Between the slim stem and the wide body of an electrostatic spray gun there has to be a connecting piece. Distances run forward from the stem's shoulder.

The stem is 50 mm across with a 38 mm bore. Ahead of its shoulder it has an M46 × 1.5 thread, 16 mm long. The body's rear end stands at 10 mm. It is 95 mm across there and has an M90 × 2 internal thread, 16 mm long. Ten hoses and a fibre come back through the body on circles up to 54 mm across and must gather into the stem without chafing, round a potted high-voltage cascade, 20 mm across, that runs along the axis into the stem.

Metal at 90 kV begins at 103 mm, and the stem is held in an earthed clamp. Knocks put up to 100 N on the gun's nose, 250 mm ahead. It is washed with thinner. 300 a year.

Metal here would bring earth closer to the 90 kV parts, so this is acetal. It insulates, stands thinner and turns cleanly from bar.

The part is a flange, 96 mm across and 10 mm thick, that closes the body's rear end and stands 0.5 mm proud of its edge all round. Ahead of it an M90 × 2 thread screws into the body. A 4 mm undercut behind the thread lets the flange seat flat.

The stem screws into an M46 × 1.5 thread through the middle, 16 mm long, and stops on its shoulder. A 100 N knock makes 25 N m there, which is about 2 N/mm² of shear in the thread.

Ahead of the stem's end the inside opens as a cone from 56 to 78 mm, so hoses bend gently toward the stem. Both threads are cut in one chucking, which keeps stem and body in line.

The part in CadQuery (millimetres):

```python
"""Gun back."""

import cadquery as cq

STEM_THREAD = (46, 1.5, 16)
BODY_THREAD = (90, 2, 20)
BACK_D = 96
BACK_L = 10

d, top, neck = BODY_THREAD[0], BACK_L + BODY_THREAD[2] - 3, STEM_THREAD[2]

# Half the section of a round piece, from diameters and heights.
result = (
    cq.Workplane("XZ")
    .moveTo(STEM_THREAD[0] / 2, 0)
    .lineTo(BACK_D / 2 - 3, 0)
    .tangentArcPoint((BACK_D / 2, 3), relative=False)
    .lineTo(BACK_D / 2, BACK_L)
    .lineTo((d - 3) / 2, BACK_L)
    .lineTo((d - 3) / 2, BACK_L + 4)
    .lineTo(d / 2, BACK_L + 4)
    .lineTo(d / 2, top - 1.5)
    .lineTo((d - 3) / 2, top)
    .lineTo(78 / 2, top)
    .lineTo(56 / 2, neck)
    .lineTo(STEM_THREAD[0] / 2, neck)
    .close()
    .revolve(360, (0, 0, 0), (0, 1, 0))
)
```
